This rigid internal gear is the output of a harmonic drive and passes up to 332 N m to an arm flange bolted on top of it; heights are from the bearing ring on which it sits. The ring has a 67 mm centring seat 4 mm deep, widened to 70.5 mm over its first millimetre for a 1.3 mm O-ring, and on a 77 mm circle sixteen M4 threads for the arm's bolts and four M3 threads midway between them at 90°. The flexible mating gear has 160 teeth of module 0.4 and 25° pressure angle, from 1.2 mm below to 9.8 mm above, with tips of 63.3 mm at its lower end, 63.7 mm at 5.3 mm up and 63.54 mm at its upper end, and is sprung out at two lobes and in between them, by 0.27 mm at its lower end, 0.36 mm at 5.3 mm up and 0.42 mm at its upper end; the arm's flange can lie up to 14 mm up, and 5,000 gears are needed a year.

A lobe on each side means two teeth more than the mate: 162. Broaching cuts all the spaces in one pass and needs no flank grinding, so they run straight through. The blank is a tempered 42CrMo4 forging, turned and drilled.

The tips stand at 63.36 mm, which gives 0.53 mm of engagement at the lobes and 0.19 mm of clearance between them, 5.3 mm up. From there to the top chamfer they draw back 0.08 mm, because the mate springs further toward its upper end. Flanks lean 25.5° and curve away at the tips on a 0.7 mm radius, so that teeth enter without catching.

The spigot is ground true to the teeth with 0.005 mm of play, and its 3 mm length leaves 1 mm at the seat's floor. The body is 10 mm high and 85 mm across.

The arm's bolts clamp through 4.5 mm holes and carry the torque by friction. M3 heads sit in counterbores 4.6 mm deep, below the flange face.

The part in CadQuery (millimetres):

```python
"""Circular spline."""

import math
import cadquery as cq

EDGE = 0.3
HOLE_EDGE = 0.2
NOSE_R = 0.4
M3_CLEAR = 3.4
M4_CLEAR = 4.5
HEAD_H = 3
WASHER_T = 0.6
INNER_CIRCLE, INNER_HOLES = 77, 16
RETAINERS = 4
INNER_HOLE_START = 180 / INNER_HOLES
FLEX_TEETH = 160
RING_TEETH = FLEX_TEETH + 2
RING_TIP_D, RING_ROOT_D = 63.36, 64.7  # 0.53 of working depth at the lobes, 0.19 clear between them
RING_GAP, RING_FLANK = 0.839, 25.5  # tooth space between the straight flanks, taken at the tips, and their angle: 0.002 of backlash
TIP_RELIEF_R, TIP_RELIEF_H = 0.7, 0.23  # the flanks curve away toward the tips: teeth enter 0.05 clear, and peak torque winds the mesh up 0.013
BROACH_PLAY = 0.04  # the broach's body in the bore that forms the tips
BRIM_T = 3
PILOT_H = 1.2
CREST_Z = 29
MOUTH_RELIEF = 0.08
SPLINE_D, SPLINE_H = 85, 10
SPIGOT_D, SPIGOT_H, SPIGOT_PLAY = 67, 3, 0.005  # ground true to the teeth, and matched to its seat
TOOTH_CHAMFER_D, TOOTH_CHAMFER_H = 65.4, 0.5
COUNTERBORE_D, COUNTERBORE_H = 6, 4.6
BEARING_H = 20.7
INNER_LIFT = PILOT_H + 0.6  # room for the flexible gear's thin web to bend under the bearing ring
INNER_H = BEARING_H - INNER_LIFT
BRIM_Z = HEAD_H + WASHER_T
OUTER_Z = BRIM_Z + BRIM_T
INNER_Z = OUTER_Z + INNER_LIFT
SPLINE_Z = INNER_Z + INNER_H
RING_CREST_Z = BRIM_Z + CREST_Z - SPLINE_Z
HOUSING_TURN = 45
OUTPUT_TURN = 77.4
CAM_TURN = 210.5
MESH_TURN = (2 * CAM_TURN + FLEX_TEETH * HOUSING_TURN + 180) / RING_TEETH - OUTPUT_TURN  # a tooth meets a space at each lobe


def ring_flank():
    """One flank of the circular spline's space about +x: straight from the root, then the relief's arc out past the tip."""
    slope = math.radians(RING_FLANK)
    straight = [(RING_TIP_D / 2 + h, RING_GAP / 2 - h * math.tan(slope)) for h in ((RING_ROOT_D - RING_TIP_D) / 2, TIP_RELIEF_H)]
    centre_x = straight[1][0] + math.sin(slope) * TIP_RELIEF_R
    centre_y = straight[1][1] + math.cos(slope) * TIP_RELIEF_R
    x = (RING_TIP_D - BROACH_PLAY) / 2
    return [*straight, (x, centre_y - math.sqrt(TIP_RELIEF_R**2 - (centre_x - x) ** 2))]


def ring_tooth_space():
    root, blend, tip = ring_flank()
    return (
        cq.Workplane("XY", origin=(0, 0, -SPIGOT_H))
        .moveTo(root[0], 0)
        .lineTo(*root)
        .lineTo(*blend)
        .tangentArcPoint(tip, relative=False)
        .lineTo(tip[0], 0)
        .mirrorX()
        .extrude(SPIGOT_H + SPLINE_H)
    )


spigot, tip = (SPIGOT_D - SPIGOT_PLAY) / 2, RING_TIP_D / 2
part = (
    cq.Workplane("XZ")
    .moveTo(tip, EDGE - SPIGOT_H)
    .lineTo(tip + EDGE, -SPIGOT_H)
    .lineTo(spigot - EDGE, -SPIGOT_H)
    .lineTo(spigot, EDGE - SPIGOT_H)
    .lineTo(spigot, -NOSE_R)
    .tangentArcPoint((spigot + NOSE_R, 0), relative=False)
    .lineTo(SPLINE_D / 2 - EDGE, 0)
    .lineTo(SPLINE_D / 2, EDGE)
    .lineTo(SPLINE_D / 2, SPLINE_H - EDGE)
    .lineTo(SPLINE_D / 2 - EDGE, SPLINE_H)
    .lineTo(TOOTH_CHAMFER_D / 2, SPLINE_H)
    .lineTo(tip + MOUTH_RELIEF, SPLINE_H - TOOTH_CHAMFER_H)
    .lineTo(tip, RING_CREST_Z)
    .close()
    .revolve(360, (0, 0, 0), (0, 1, 0))
)

part = (
    part.faces(">Z")
    .workplane(origin=(0, 0, SPLINE_H))
    .polarArray(INNER_CIRCLE / 2, INNER_HOLE_START, 360, INNER_HOLES)
    .hole(M4_CLEAR)
    .faces(">Z")
    .workplane(origin=(0, 0, SPLINE_H))
    .polarArray(INNER_CIRCLE / 2, 0, 360, RETAINERS)
    .cboreHole(M3_CLEAR, COUNTERBORE_D, COUNTERBORE_H)
)
# the holes' mouths and exits
part = (
    part.edges("%CIRCLE")
    .filter(lambda e: e.radius() < COUNTERBORE_D / 2 + 0.01 and round(e.Center().z, 3) in (0, SPLINE_H))
    .chamfer(HOLE_EDGE)
)

space = ring_tooth_space().val()
spaces = (
    cq.Workplane("XY")
    .polarArray(0, MESH_TURN, 360, RING_TEETH)
    .eachpoint(lambda loc: space.moved(loc))
)

result = part.cut(spaces)
```
